Leaks from a 16 litre disinfectant tank, its hoses and a mist chamber must be caught above a robot's electronics and led away. The catcher lies on a flat steel plate; sizes are from the plate's centre and top face, x to the rear. The tank and its carrier overhead cover 323 by 251 mm. Four hexagon uprights, 15 mm over corners, rise from the plate at (±135, ±104) and must pass without letting liquid down. The outlet, a bought flanged fitting with a 16 mm neck and a 24 mm flange, passes the plate at (16, 107). The room ends at x = 174 behind, y = ±145 at the sides and 30 mm up, where a blower hangs. Low on the plate, screw heads and bracket feet up to 6 mm high reach in to about y = ±135.5. The chamber's underside is 6.5 mm above the plate. Make 300 a year.

A shallow pan without seams is what vacuum forming does best, and ABS stands brief contact with the diluted liquid. The wall is 2.5 mm. The pan is formed bottom up over a plug, with sides leaning 3 degrees so that it comes off.

Its floor measures 342 by 268 mm and its rim about 345 by 271, wider than the tank and its carrier. At 28 mm high it stays under the blower, and the floor passes 4 mm below the chamber.

A plain hole for an upright would leak at once. So each upright passes through a raised boss, whose 17 mm hole lies 18 mm above the floor. With the chamber reaching into it, the pan thus holds roughly 1.1 litres before the pool reaches those holes, while the outlet keeps draining. What runs down an upright itself would still get past, as the hole leaves a gap of 1 mm at the hexagon's corners and 2 mm at its flats. So once the uprights are screwed in, and while the bosses are still open to view, each gap is closed all round with a bead of neutral-cure silicone. The bead needs about two days to cure before the tank is first filled, and it is cut and laid afresh whenever an upright comes out. The bosses taper by 10 degrees for release. The outlet has a 16.2 mm hole. Its flange lies on the floor, so a film about as deep as the flange stays behind.

The model, in build123d:

```python
"""Drip tray. It catches what runs off tank, hoses, drain and chamber."""

import math
from build123d import *

WALL = 2.5  # of the formed pan
TRAY = (342, 268, 28)
TRAY_R = 20
TRAY_FILLET = 7
TRAY_BOSS, TRAY_BOSS_DRAFT, TRAY_BOSS_HOLE = (38, 18), 10, 17  # the uprights stand in four raised bosses, sealed round them with silicone
OUTLET_AT = (16, 107)
OUTLET_D = 16
UPRIGHT = (135, 104)
TUB_DRAFT = 3
UP = (Align.CENTER, Align.CENTER, Align.MIN)


def tan(degrees):
    return math.tan(math.radians(degrees))


def four(x, y, about=(0, 0)):
    return [(about[0] + i * x, about[1] + j * y) for i in (-1, 1) for j in (-1, 1)]


def tray_body(inset=0, past=0):
    with BuildPart() as boss:
        with BuildSketch(Plane.XY.offset(inset)):
            Circle(TRAY_BOSS[0] / 2 - WALL + inset * (1 - tan(TRAY_BOSS_DRAFT)))
        extrude(amount=TRAY_BOSS[1], taper=TRAY_BOSS_DRAFT)
        fillet(boss.edges().group_by(Axis.Z)[-1], 1.5 + inset)
    with BuildPart() as body:
        with BuildSketch(Plane.XY.offset(inset)):
            RectangleRounded(*[v - 2 * inset * (1 - tan(TUB_DRAFT)) for v in TRAY[:2]], TRAY_R - inset)
        extrude(amount=TRAY[2] - inset + past, taper=-TUB_DRAFT)
        fillet(body.edges().group_by(Axis.Z)[0], TRAY_FILLET - inset)
        with Locations(*four(*UPRIGHT)):
            add(boss.part, mode=Mode.SUBTRACT)
        fillet(body.faces().sort_by(Axis.Z)[0].inner_wires().edges(), 4 - inset)
    return body.part


with BuildPart() as tray:
    add(tray_body())
    add(tray_body(WALL, 1), mode=Mode.SUBTRACT)
    for d, points in ((TRAY_BOSS_HOLE, four(*UPRIGHT)), (OUTLET_D + 0.2, [OUTLET_AT])):
        with Locations(*points):
            Cylinder(d / 2, TRAY[2], align=UP, mode=Mode.SUBTRACT)

result = tray.part
```
